To open a bee smoker, a gloved finger and thumb pull the lid up with as much as 40 N by this handle. It is fixed to the lid's thin conical sheet with two 3 mm rivets, 24.5 mm apart across the cone; the sheet under each rivet slopes away by 9.6 degrees from the plane midway between them. The sheet is hot, so the place that is held should stand well off it and pick up little heat. Outdoor use, 10,000 a year.

Wire touches the hot sheet at only two small places and sheds heat to the air along its length, so a coil makes a cooler handle than a solid knob. It is 2.5 mm S235 wire, bent in one piece on a wire former, then tumbled and tinned.

About two turns, 18.5 mm across, give finger and thumb something to pinch, and their top stands nearly 20 mm off the sheet. The turns are 3 mm apart from centre to centre, so there is 0.5 mm of air between them.

From each end of the coil a short straight leg runs down to an eye. The eyes have a bore of about 3.3 mm for the 3 mm rivets. Each is tilted to lie flat on its own slope of the cone, so that setting the rivet does not twist the wire or dent the sheet. They close through 285 degrees, enough to keep the rivet in.

The model, in CadQuery:

```python
"""Pull, in its place on the nozzle, the lid's conical sheet.

The origin is the centre of the nozzle's base and z points up from that base, so the pull lies towards -x and leans outward by 35 degrees.
"""

import math
import cadquery as cq

NOZZLE_R, SPOUT_X, SPOUT_Z, SPOUT_R, SPOUT_TILT = 49, 63, 67.5, 11, 41
WIRE_D, COIL_R, COIL_PITCH, EYE_TURN = 2.5, 8, 3, 285
PULL_ALONG, PULL_ANGLE = 0.12, 16  # share of the nozzle's length; degrees to each side of its long side


def sin(angle):
    return math.sin(math.radians(angle))


def cos(angle):
    return math.cos(math.radians(angle))


SPOUT = cq.Plane(
    origin=(SPOUT_X, 0, SPOUT_Z),
    xDir=(cos(SPOUT_TILT), 0, -sin(SPOUT_TILT)),
    normal=(sin(SPOUT_TILT), 0, cos(SPOUT_TILT)),
)


def on_nozzle(angle, along):
    """A point of the nozzle's skin: angle from its short side, and share of the way from base to spout."""
    way = cq.Vector(cos(angle), sin(angle), 0)
    return way * NOZZLE_R * (1 - along) + SPOUT.toWorldCoords(way * SPOUT_R) * along


def eye_seat(side):
    """The nozzle's skin under an eye of the pull, with z pointing outward."""
    angle = 180 - side * PULL_ANGLE
    point, across = on_nozzle(angle, PULL_ALONG), on_nozzle(angle + 1, PULL_ALONG) - on_nozzle(angle - 1, PULL_ALONG)
    return cq.Plane(point, normal=across.cross(on_nozzle(angle, 1) - point))


def pull_path():
    """The wire's middle line: an eye, a leg, two coils, a leg and an eye."""
    near, far = eye_seat(-1), eye_seat(1)
    up, slope = (near.zDir + far.zDir).normalized(), math.degrees(near.zDir.getAngle(far.zDir)) / 2
    reach = far.origin.y / cos(slope)
    ridge = cq.Plane((near.origin + far.origin) * 0.5 + up * reach * sin(slope), cq.Vector(0, -1, 0), up)
    turns, lift = 2 - slope / 180, COIL_R + WIRE_D / 2
    place = (
        cq.Location(ridge)
        * cq.Location((0, -turns * COIL_PITCH / 2, lift / cos(slope)), (1, 0, 0), -90)
        * cq.Location((0, 0, 0), (0, 0, 1), 90 + slope)
    )
    coil = cq.Wire.makeHelix(COIL_PITCH, turns * COIL_PITCH, COIL_R).Edges()[0].moved(place)
    edges = [coil]
    for start, seat, turn in ((coil.startPoint(), near, 1), (coil.endPoint(), far, -1)):
        way, centre = seat.zDir.cross(ridge.yDir) * turn, seat.origin + seat.zDir * (WIRE_D / 2)
        way = way if way.dot(centre - ridge.origin) > 0 else -way
        stop = start + way * (centre - start).dot(way)
        leg = cq.Edge.makeLine(start, stop)
        inward = (centre - stop).normalized()
        eye_plane = cq.Plane(centre, -inward, way.cross(inward))
        eye = cq.Edge.makeCircle(
            (centre - stop).Length, cq.Vector(0, 0, 0), cq.Vector(0, 0, 1), 0, EYE_TURN
        ).moved(cq.Location(eye_plane))
        edges += [leg, eye]
    return edges


path = cq.Wire.assembleEdges(pull_path())
pull = (
    cq.Workplane(cq.Plane(path.positionAt(0), normal=path.tangentAt(0)))
    .circle(WIRE_D / 2)
    .sweep(path, transition="transformed")
)

result = pull
```
